The nose-wheel spindle of a UAV, 14 mm across, must turn in a housing on the front of a plywood frame, whose face is 32 mm behind the spindle's axis. Two flanged plain bushes, 16 mm outside, 12 long, with flanges 22 × 1 mm, run between a shoulder on the spindle and a tiller 46.4 mm above it. Nuts for M5 screws wait in the frame 29 mm to each side, 10 and 36 mm above the shoulder; other screw tubes begin 46 mm off centre. The tiller, 22 mm wide, must be stopped at 30 degrees each way. A tuft pulls the wheel back with 100 N at the ground, 409 mm below the shoulder. Twenty a year.

The tuft's pull tips the spindle, so the bushes must stand far apart and in line. The block is 44 mm high; with both flanges that fills the journal but for 0.4 mm of play. The bushes then see about 1.3 kN, or 9 MPa. Their bore is reamed in one pass from end to end.

It is milled from 6061 bar. At this number a casting pattern would cost more than it saves, and nylon would creep under a press-fitted bush.

A round barrel, 30 mm wide, leaves 7 mm of wall. It runs back into a flange of 76 × 8 mm, which fits between the screw tubes. The upper screws take about 550 N each. Fillets of 9 mm stiffen the corner and just clear the screws' heads.

Two blind holes of 3.98 mm in the top, 9 mm to each side and 20.2 mm behind the axis, take pressed dowels. The tiller's back meets one of them at 30 degrees.

The part in build123d (millimetres):

```python
"""Steering block.

The bore is the z axis, and y points back to the frame. z = 0 is the block's underside, 1 mm above the spindle's shoulder.
STEER_LOW and STEER_BOLT_Z are heights in the aircraft, 5 mm more than above the shoulder.
"""

import math
from build123d import *

def sin(degrees):
    return math.sin(math.radians(degrees))


def cos(degrees):
    return math.cos(math.radians(degrees))


CLEAR = {3: 3.4, 4: 4.5, 5: 5.5, 6: 6.6, 8: 8.5}  # clearance holes
LEAD_IN = 0.3  # chamfer at the mouths of reamed bores
POD_FRONT = -865
SPINDLE_Y = -897
DOWEL_HOLE = 3.98
STEER_LOW, STEER_H, STEER_W, STEER_FLANGE_W, STEER_FLANGE_T, STEER_FILLET = 6, 44, 30, 76, 8, 9
STEER_BOLT_X, STEER_BOLT_Z = 29, (15, 41)
BUSH_D = 16
TILLER_W = 22
STEER_STOP = 30
STOP_X = 9
STOP_D = 4
STOP_SUNK = 8
STOP_Y = (TILLER_W / 2 + STOP_D / 2 + STOP_X * sin(STEER_STOP)) / cos(STEER_STOP)


def aim(at, way):
    """A place whose z points along way."""
    return Location(Plane(at, z_dir=way))


def both_sides(spots):
    return [(hand * x, z) for x, z in spots for hand in (1, -1)]


STEER_BOLTS = both_sides([(STEER_BOLT_X, z) for z in STEER_BOLT_Z])


def bore_mouths(part, diameter):
    return [e for e in part.edges().filter_by(GeomType.CIRCLE) if abs(2 * e.radius - diameter) < 0.001]


reach = POD_FRONT - SPINDLE_Y
with BuildPart() as block:
    with BuildSketch() as plan:
        Circle(STEER_W / 2)
        Rectangle(STEER_W, reach, align=(Align.CENTER, Align.MIN))
        with Locations((0, reach - STEER_FLANGE_T / 2)):
            RectangleRounded(STEER_FLANGE_W, STEER_FLANGE_T, 2)
        fillet([v for v in plan.vertices() if abs(abs(v.X) - STEER_W / 2) < 0.01 and v.Y > 1], STEER_FILLET)
    extrude(amount=STEER_H)
    Hole(BUSH_D / 2)
    chamfer(bore_mouths(block, BUSH_D), LEAD_IN)
    with Locations(*[aim((x, reach, z - STEER_LOW), (0, 1, 0)) for x, z in STEER_BOLTS]):
        Hole(CLEAR[5] / 2)
    with Locations(*[(x, STOP_Y, STEER_H) for x in (STOP_X, -STOP_X)]):
        Hole(DOWEL_HOLE / 2, STOP_SUNK + 1)

result = block.part
```
